A toy vehicle's curved roof needs a dark side window that looks like cut glass. Only looks matter, but it must survive knocks and stay on.

Coordinates are x, y, z in mm, z up.
- Roof heights at y = 0 / 14 / 28 / 42, joined smoothly: x -80: 25.5/25.3/26.3/23; x -64: 31/30/29/25; x -48: 36.3/34.8/31.5/26; x -32: 39.5/38.2/34.2/27.3; x -16: 41.2/40/36/28.5; x 0: 40.2/39.2/36/29.3.
- The recess is 0.7 deep. Its wall stands 0.15 outside this outline (x, y): -67, 9.1; -13.5, 6.3; -11, 22.5; -13, 25.5; -20.5, 27; -22, 28.6; -23.5, 27.6; -46, 27.6; -49, 25; -53, 19.5; -58, 15.5; -67, 10.8.
- Along the slanting front edge of this outline, from about x -64 to -50 (the front is toward -x), a scoop lowers the roof outside by 0.5, so the recess wall is only 0.2 high there.
- Two upright 2.4 mm holes, at (-42, 14) and at (-20, 14), right through bosses that end below at z 31.8 and z 35.8.
- 100,000 a year.

Nothing has to be seen through this window, so dark ABS gives the look, and it bonds well with ordinary glue. It is injection moulded, parted along the curve of the roof and fed at its tip.

The underside follows the recess floor, 0.7 mm below the roof. The top stands 1.3 mm above the roof, for 2 mm in all: stiff enough to handle, and it catches the light. The facets come from stepping and tilting that same surface. Outboard of y = 23.5 the top falls by an extra 0.22 mm per mm, so the outer edge ends nearly flush and offers little to catch. Toward the front, one area lies 0.3 mm lower and another 0.6. The slanting front edge is not flush: it stands 0.7 to 1 mm above the roof's curve, and up to 1.5 mm above the scoop before it. Knocks can catch it there, and the glue, on some 870 mm², and the pegs must take them.

Two upright pegs, 2.3 mm thick at the root, enter the 2.4 mm holes. They place the window while the glue sets and take sideways knocks after that.

The pegs are hollow. Solid ones, 2.3 mm thick behind a face of 1.7 mm at the front one and 2 mm at the other, would leave sink marks in the shiny top. A hole runs from each peg's end up to the underside, 1.1 mm wide at its mouth and 1 mm at the root. It leaves a wall of 0.5 mm at the end and 0.7 mm at the root, less than half of the face, and some four fifths of a solid peg's section to take the knocks.

Straight walls would scuff as they leave the mould. The pegs and their holes have 1 degree of draft, which brings the pegs down to 2.2 mm at the end. The window's edge leans in by half a degree from the underside up. It climbs 12 mm with the roof, and its draft is measured from just below the tip, so at the roof's surface the gap to the recess wall grows from 0.16 mm at the tip to 0.26 mm at the highest corner. A whole degree would open it to 0.38 mm there, for an edge that is only 2 mm high.

CAD program (CadQuery, mm):

```python
"""Right window."""

import math
import cadquery as cq

DRAFT = 1
PLAY = 0.2
ROOF_STEP = 14
ROOF = [(-128, 8, 9.5, 12, 11), (-112, 14.5, 15.5, 17.5, 16.5), (-96, 20.5, 20.8, 22, 20.5), (-80, 25.5, 25.3, 26.3, 23), (-64, 31, 30, 29, 25),
        (-48, 36.3, 34.8, 31.5, 26), (-32, 39.5, 38.2, 34.2, 27.3), (-16, 41.2, 40, 36, 28.5), (0, 40.2, 39.2, 36, 29.3), (16, 37, 36.5, 34.5, 30.3), (32, 33, 32.8, 31.8, 29.5)]
WINDOW = [(-67, 9.1), (-13.5, 6.3), (-11, 22.5), (-13, 25.5), (-20.5, 27), (-22, 28.6), (-23.5, 27.6), (-46, 27.6), (-49, 25), (-53, 19.5), (-58, 15.5), (-67, 10.8)]
WINDOW_SEAT = 0.7
WINDOW_PROUD = 1.3
BEVEL_FROM = 23.5
BEVEL_FALL = 0.22
WINDOW_FACETS = [([(-70, 5), (-48.5, 5), (-41.5, 11.5), (-31.5, 22.2), (-35.5, 30), (-70, 30)], 0.3), ([(-71, 4), (-47, 4), (-66, 18), (-71, 18)], 0.6)]
WINDOW_PEG_D, WINDOW_PEGS = 2.4, [(-42, 14, 31.5), (-20, 14, 35.5)]
WINDOW_PEG_L, WINDOW_PEG_CORE_D = 4, 1.1
EDGE_FROM, EDGE_DRAFT = 28, 0.5  # the edge's draft is measured from just below the tip, the window's lowest place


def lean(height, angle=DRAFT):
    return height * math.tan(math.radians(angle))


def upright(d, at, z1, draft):
    """A round post, d across at its start; draft narrows it toward its end."""
    height = z1 - at[2]
    cone = cq.Solid.makeCone(d / 2, d / 2 - lean(height, draft), height, cq.Vector(*at), cq.Vector(0, 0, 1))
    return cq.Workplane(obj=cone)


def prism(corners, z0, z1, draft):
    """A counterclockwise outline drawn up from z0 to z1; draft narrows it toward z1."""
    low = [cq.Vector(x, y, z0) for x, y in corners]
    inset, up = lean(z1 - z0, draft), cq.Vector(0, 0, 1)
    high = []
    for k, point in enumerate(low):
        before = up.cross((point - low[k - 1]).normalized())
        after = up.cross((low[(k + 1) % len(low)] - point).normalized())
        high.append(point + (before + after) * (inset / (1 + before.dot(after))) + up * (z1 - z0))
    outlines = [low, high] + [[low[k - 1], low[k], high[k], high[k - 1]] for k in range(len(low))]
    faces = [cq.Face.makeFromWires(cq.Wire.makePolygon(outline, close=True)) for outline in outlines]
    return cq.Workplane(obj=cq.Solid.makeSolid(cq.Shell.makeShell(faces)))


def under_roof(lift=0, per_x=0, per_y=0):
    """All that lies under the roof's surface, when that is lifted and tilted."""
    sections = []
    for x, *heights in ROOF:
        top = [cq.Vector(x, k * ROOF_STEP, heights[abs(k)] + lift + per_x * x + per_y * k * ROOF_STEP) for k in range(-3, 4)]
        corners = [top[-1], cq.Vector(x, top[-1].y, -40), cq.Vector(x, top[0].y, -40), top[0]]
        edges = [cq.Edge.makeSpline(top, parameters=list(range(7)))]
        edges += [cq.Edge.makeLine(a, b) for a, b in zip(corners, corners[1:])]
        sections.append(cq.Wire.assembleEdges(edges))
    return cq.Workplane(obj=cq.Solid.makeLoft(sections))


def sunk(corners, depth):
    """What a recess of that depth takes from the roof."""
    return cq.Workplane("XY").polyline(corners).close().extrude(50).cut(under_roof(-depth))


window = (
    prism(WINDOW, EDGE_FROM, 50, EDGE_DRAFT)
    .cut(under_roof(-WINDOW_SEAT))
    .intersect(under_roof(WINDOW_PROUD))
    .intersect(under_roof(WINDOW_PROUD + BEVEL_FROM * BEVEL_FALL, 0, -BEVEL_FALL))
)
for corners, depth in WINDOW_FACETS:
    window = window.cut(sunk(corners, depth - WINDOW_PROUD))
for peg in WINDOW_PEGS:
    window = window.union(upright(WINDOW_PEG_D - PLAY / 2 - 2 * lean(WINDOW_PEG_L), peg, 45, -DRAFT).intersect(under_roof()))
# cored up to the underside, against sink marks in the top
for peg in WINDOW_PEGS:
    window = window.cut(upright(WINDOW_PEG_CORE_D, peg, 45, DRAFT).intersect(under_roof(-WINDOW_SEAT)))

result = window
```
